A small winch on a seabed drilling rig lifts core samples through the drill string on a 6 mm stainless rope. Its drum body joins two hubs, whose flanges stand 440 mm apart and whose spigots are 183.6 mm across and 6 mm long. The rope needs 33 m of travel and winds only between 314 and 366 mm from the idle hub's flange, where two welded dividers of 296 mm, bored to suit the drum, hold it. Breaking a core free takes up to 5 kN, over the first turns of each lift; after that the load is about 0.4 kN. Five drums a year work in open seawater.

Rope life sets the diameter: 200 mm is 33 times the rope's thickness. Six layers of eight turns then hold 8 x 6 x π x 0.232 = 35 m, and the dividers leave room for a seventh.

The body is a tube with an 8 mm wall, which slips over the spigots with 0.4 mm to spare and is welded to the hubs. Even a whole layer wound at 5 kN squeezes the wall to only 5,000 / (8 x 6) = 104 MPa. The rest of the rope goes on at 0.4 kN and adds little.

Stainless steel 316 suits a surface that the rope would scrape free of paint. The tube is faced to 440 mm on the lathe. Ten shallow grooves, 4 mm wide and 1.5 mm deep, are turned beside the rope's bay.

Two 10 mm flood holes go through the wall, opposite each other and 40 mm from the idle end, clear of the hub's spigot and the rope's bay. Without them the sea could only seep in past the motor's shaft and the bearing stub, which fill the hubs' bores, and if silt or grease stopped those gaps the drum would stay full of air. At 250 bar, the range of the rig's depth gauge, the wall would then be squeezed to 25 x 100 / 8 = 313 MPa, well past the steel's yield of about 205 MPa. Through the holes the sea comes in until the pressure is the same on both sides of the wall, at whatever angle the drum stops.

The part in CadQuery (millimetres):

```python
"""Winch drum."""

import cadquery as cq

DRUM_D = 200
DRUM_WALL = 8
DRUM_L = 440
DRUM_GROOVES, DRUM_GROOVE = [80 + 22 * k for k in range(10)], (4, 1.5)  # from the idle end; width and depth
DRUM_FLOOD = (10, 40)  # flood holes: diameter, and place from the idle end


drum = cq.Workplane("XY").circle(DRUM_D / 2).circle(DRUM_D / 2 - DRUM_WALL).extrude(DRUM_L)

grooves = (
    cq.Workplane("XZ")
    .pushPoints([(DRUM_D / 2, z) for z in DRUM_GROOVES])
    .rect(2 * DRUM_GROOVE[1], DRUM_GROOVE[0])
    .revolve(360, (0, 0, 0), (0, 1, 0))
)
drum = drum.cut(grooves)

flood = (
    cq.Workplane("XZ", origin=(0, 0, DRUM_FLOOD[1]))
    .circle(DRUM_FLOOD[0] / 2)
    .extrude(DRUM_D / 2 + 1, both=True)
)
drum = drum.cut(flood)  # through both walls, so that the sea fills the drum and does not crush it

result = drum
```
